The hub joins a robot's neck spindle to its slipping drive wheel. Datum: the wheel's upper face, z = 0, on the axis.

From above comes the spindle: 24.35 mm across, ending at z = 0, with a flat 11.4 mm from the axis at the back (+y). Three 2.2 mm screws at radius 9.2, evenly spaced with one at the front, enter it from below, through a clutch plate whose top is at z = -3.9. A 13 mm way for leads must stay open.

The wheel, bore 28.6 mm and web 2.4 mm, is pressed upwards with 35 N by a wave washer and must slip at 0.25 N m. The washer, 29 mm inside and 34 mm outside, lies between wheel and clutch plate and is 1.5 mm high when fitted. A 25 mm bore ball bearing has its lower face at z = 5, and its inner ring needs keeping in.

Stop faces on the fixed deck stand 120° to either side of the front, between radii 21 and 27.8, from z = 5.3 up. The neck must halt at 84° each way, against 6 N m from a hand. Make 30,000 a year.

The wheel rubs here whenever a child holds the head, so I want a slippery, wear-resistant face: moulded acetal. A 50 mm flange, 2.4 mm thick, gives the wheel a friction ring with a mean radius of 20 mm. If friction is 0.2, this ring holds 0.14 N m and the wave washer another 0.11 N m, which makes the 0.25 N m; that friction is assumed, so the slip must be measured on the first mouldings. Below it a 28.4 mm journal centres the wheel with 0.2 mm of play.

The upper sleeve ends at z = 4.85, 0.15 mm short of the bearing, and keeps its inner ring in. Its D-shaped socket fits the spindle one way only, so the stop cannot be assembled out of place.

For the stop, a lug spans 72° at the flange's edge: 120° less half of that leaves the 84° asked for. It rises to z = 11.5 and overlaps the deck's faces by 6.2 mm. At 6 N m it takes 253 N on about 16 mm², or 16 MPa. If the three screws alone passed that torque on, each would press its hole with about 25 MPa, still below acetal's yield.

The part in CadQuery (millimetres):

```python
"""Pan hub. Its socket takes the spindle's flat, its sleeve keeps the lower bearing, and its lug meets the deck's stop."""

from math import cos, radians, sin, sqrt
import cadquery as cq

WALL = 2.4
GAP = 0.2  # the socket's play on the spindle's diameter
SMALL_HOLE = 2.5
CABLE_BORE = 13
WHEEL_SCREWS = [(9.2 * cos(radians(a)), 9.2 * sin(radians(a))) for a in (30, 150, 270)]
SPINDLE_TIP = 24.35
SPINDLE_FLAT = 11.4
COLLAR = 28.4
END_FLOAT = 0.15
HUB_R, LUG_HALF, LUG_TOP = 25, 36, 11.5  # the flange, and its stop lug in degrees and mm
WAVE = (29, 34, 0.35, 1.5)
PLATE_TOP = -WALL - WAVE[3]
HUB_TOP = 167
WHEEL_TOP = 162


def flatted(d, flat):
    """A round with a flat on its +y side."""
    half = sqrt((d / 2) ** 2 - flat**2)
    return cq.Workplane("XY").moveTo(-half, flat).threePointArc((0, -d / 2), (half, flat)).close()


sleeve = HUB_TOP - WHEEL_TOP - END_FLOAT
collar = cq.Workplane("XY").workplane(offset=PLATE_TOP).circle(COLLAR / 2).extrude(sleeve - PLATE_TOP)
flange = cq.Workplane("XY").circle(HUB_R).extrude(WALL)
socket = flatted(SPINDLE_TIP + GAP, SPINDLE_FLAT + GAP / 4).extrude(sleeve)
lug = (
    cq.Workplane("XZ")
    .polyline([(HUB_R - 2.7, WALL), (HUB_R, WALL), (HUB_R - 0.15, LUG_TOP), (HUB_R - 2.55, LUG_TOP)])
    .close()
    .revolve(2 * LUG_HALF, (0, 0, 0), (0, 1, 0))
    .rotate((0, 0, 0), (0, 0, 1), -90 - LUG_HALF)
)
screw_holes = cq.Workplane("XY").pushPoints(WHEEL_SCREWS).circle(SMALL_HOLE / 2).extrude(PLATE_TOP)
cable_bore = cq.Workplane("XY").circle(CABLE_BORE / 2).extrude(PLATE_TOP)

result = collar.union(flange).cut(socket).union(lug).cut(screw_holes).cut(cable_bore)
```
